Installers scratch the painted ears of rack equipment when they tighten the screws. We want a piece under the screw head that prevents it, 2,000,000 a year and very cheap. Take the ear's front face as datum.

- The ear has a hole or slot 6.6 to 7 mm wide.
- The screw is M6, with a pan head 12 mm across and 4.6 mm high, flat underneath. The lower part of the head's side should be shrouded.
- The screw's length allows 5 mm at most between ear and head.
- Clamp load is 2.5 kN, indoors, up to 40 °C.
- It must stay on the screw when the screw is out, and push on by hand.
- Neighbouring screws stand 15.875 mm apart, and 12.7 mm at the closest.

Paint calls for something softer than steel under a turning head, so this is a PA6 ring, injection moulded.

The 2.4 mm floor sits between head and ear. A 12.4 mm pocket, 1.6 mm deep, takes the 12 mm head, and a 1.3 mm wall brings the outside to 15 mm. That clears screws 15.875 mm apart but not 12.7; no cup round this head could, so the closest pair goes without.

The bore is 6.4 mm, with three ribs that narrow it to 5.7 mm at the ear face and hold lightly on the M6 thread. They taper toward the pocket, so the core pulls out freely.

Under the head the pressure is about 2,500 N / 71 mm² = 35 MPa. Nylon creeps at that, so some clamp is lost; how much needs a test.

The two-plate mould parts at the foot of the rim's chamfer. Walls have 1 degree of draft, and the gate leaves a 0.1 mm stub on the outer wall.

CAD program (CadQuery, mm):

```python
"""Cup washer."""

from math import radians, tan
import cadquery as cq

WASHER_D, WASHER_H, RIM_D, RIM_H, POCKET_D, DRAFT = 15, 4, 13.4, 0.7, 12.4, 1
GATE_W = 1
GATE_H = 1.2
GATE_STUB = 0.1
WASHER_FLOOR, POCKET_R = 2.4, 0.4
WASHER_BORE = 6.4  # ISO 273 fine
GRIP_D, GRIP_RIBS = 5.7, 3  # tapered ribs in the bore keep it on the thread

lean, wall_h = tan(radians(DRAFT)), WASHER_H - RIM_H
washer = (
    cq.Workplane("XZ")
    .polyline([
        (WASHER_BORE / 2, 0), (WASHER_D / 2 - wall_h * lean, 0), (WASHER_D / 2, wall_h), (RIM_D / 2, WASHER_H),
        (POCKET_D / 2 + (WASHER_H - WASHER_FLOOR) * lean, WASHER_H), (POCKET_D / 2, WASHER_FLOOR),
        (WASHER_BORE / 2 + WASHER_FLOOR * lean, WASHER_FLOOR),
    ])
    .close()
    .revolve(360, (0, 0, 0), (0, 1, 0))
    .edges(cq.selectors.RadiusNthSelector(2))  # foot of the pocket wall
    .fillet(POCKET_R)
)

rib = (WASHER_BORE - GRIP_D) / 2 + WASHER_FLOOR * lean
cone = cq.Solid.makeCone(rib, rib / 4, WASHER_FLOOR)
ribs = (
    cq.Workplane("XY")
    .polarArray(WASHER_BORE / 2 + WASHER_FLOOR * lean, 0, 360, GRIP_RIBS)
    .eachpoint(lambda loc: cone.moved(loc), True)
)

gate = cq.Workplane("XY", origin=(WASHER_D / 2, 0, wall_h - GATE_H / 2)).box(2 * GATE_STUB, GATE_W, GATE_H)

result = washer.union(ribs).union(gate)
```
